A robot's face panel, its depth camera and an ultrasonic controller are to go on as one unit, on two upright posts. Coordinates: x and y from the robot's axis, front −y, z from the floor. The posts, 20 mm wide, stand at x ±60 with front faces at y −145 up to z 904, and take M5 screws at z 688 and 712. The face panel's four bosses end at y −148, at x ±120, z 862 and x ±113, z 825, for 3.5 mm screws from behind. The camera looks forward and 35 degrees down; its back is centred at y −161, z 903, with M3 threads 22.5 mm to each side. The controller, 76 by 32 mm, needs M3 threads at x ±43, z 752, on the front. People push the face with 50 N. Build 1,500 a year.

Posts and bosses leave exactly 3 mm between them, so a flat sheet fills the gap and touches both. In 5052 aluminium it is light and bends without cracking; laser cutting needs no tool.

The sheet is 140 mm wide at the posts and spreads to 258 mm at the bosses. A push on the face presses it flat against the posts, which run up behind it, so the four M5 screws carry little of it.

One bend does the rest. Above z 885 a flange 90 mm wide leans forward by 35 degrees, square to the camera's line of sight, and the camera's back is screwed flat to it through two 3.4 mm holes. The camera's angle thus depends on a single bend.

The face panel's holes are 4.5 mm for 3.5 mm screws, to allow for the moulding's scatter. The controller's holes are tapped M3, one diameter deep. A window of 110 by 60 mm opens the middle.

The model, in build123d:

```python
"""Camera bracket. Carries the face panel (visor), the ultrasonic controller (sonar), and the camera on its leaning top flange."""

import math
from build123d import *

WALL = 3
FAR = 300  # beyond the part
RECESS_Y = -166
RECESS_Z1 = 870
CAMERA_TILT, CAMERA_UP, CAMERA = 35, 24, (99, 23, 20)  # looks down; distance up the face panel's sloping wall from RECESS_Y, RECESS_Z1; width, height, depth
CLEAR = {3: 3.4, 4: 4.5, 5: 5.5, 6: 6.6}
VISOR_BOSSES, VISOR_BOSS_Y = [(-120, 862), (120, 862), (-113, 825), (113, 825)], -148  # x, z
SONAR_BOX, SONAR_BOX_Z = (76, 32, 14, (43, 0)), 752
MAST_X = 60
CAMERA_BRACKET_T, CAMERA_BRACKET_ZS, CAMERA_SCREW_X = 3, (688, 712), 22.5
UP = (Align.CENTER, Align.CENTER, Align.MIN)


def tan(angle):
    return math.tan(math.radians(angle))


def polar(radius, angle):
    return radius * math.cos(math.radians(angle)), radius * math.sin(math.radians(angle))


def four(x, y, about=(0, 0)):
    """The corners of a rectangle."""
    return [(about[0] + i * x, about[1] + j * y) for i in (-1, 1) for j in (-1, 1)]


def rods(plane, points, d, length, draft=0, mode=Mode.ADD):
    """Round bosses that rise from a plane and widen by the draft; or, subtracted, holes."""
    with Locations(*[plane.location * Pos(*p) for p in points]):
        if draft:
            Cone(d / 2, d / 2 + length * tan(draft), length, align=UP, mode=mode)
        else:
            Cylinder(d / 2, length, align=UP, mode=mode)


def holes(points, d, depth, plane=Plane.XY):
    rods(plane, points, d, depth, mode=Mode.SUBTRACT)


def camera_plane():
    """The outside of the face panel's sloping wall, in front of the camera's middle; its normal is the line of sight."""
    up = Vector(0, *polar(1, 90 + CAMERA_TILT))
    return Plane(Vector(0, RECESS_Y, RECESS_Z1) + up * CAMERA_UP, x_dir=(1, 0, 0), z_dir=(0, *polar(1, 180 + CAMERA_TILT)))


def folded(path, thickness, plane=Plane.XZ, radius=None):
    """The section of bent sheet along a centre line; the inside radius is one thickness unless given."""
    with BuildSketch(plane) as section:
        with BuildLine():
            FilletPolyline(*path, radius=(radius or thickness) + thickness / 2)
        trace(line_width=thickness)
    return section.sketch


def ears(unit, at=(0, 0), turned=False):
    """Where a boxed unit's screws lie."""
    return sorted(set(four(*(unit[3][::-1] if turned else unit[3]), at)))


t, low = CAMERA_BRACKET_T, CAMERA_BRACKET_ZS[0] - 10
middle = camera_plane().offset(-WALL - CAMERA[2] - t / 2)
y, tip = VISOR_BOSS_Y + t / 2, middle.from_local_coords((0, 9))
knee = middle.origin.Z - (y - middle.origin.Y) / tan(CAMERA_TILT)
half = [(MAST_X + 10, low), (MAST_X + 10, 770), (129, 815), (129, knee - 10), (45, knee - 10), (45, knee + 50)]
with BuildPart() as bracket:
    extrude(folded([(y, low), (y, knee), (tip.Y, tip.Z)], t, Plane.YZ), FAR, both=True)
    with BuildSketch(Plane.XZ):
        Polygon(*half, *[(-x, z) for x, z in half[::-1]], align=None)
        with Locations((0, 825)):
            RectangleRounded(110, 60, 10, mode=Mode.SUBTRACT)
    extrude(amount=FAR, mode=Mode.INTERSECT)
    holes([(s * MAST_X, z) for s in (-1, 1) for z in CAMERA_BRACKET_ZS], CLEAR[5], FAR, Plane.XZ)
    holes(VISOR_BOSSES, CLEAR[4], FAR, Plane.XZ)
    holes(ears(SONAR_BOX, (0, SONAR_BOX_Z)), 3, FAR, Plane.XZ)
    holes([(-CAMERA_SCREW_X, 0), (CAMERA_SCREW_X, 0)], CLEAR[3], 2 * t, middle.offset(-t))

result = bracket.part
```
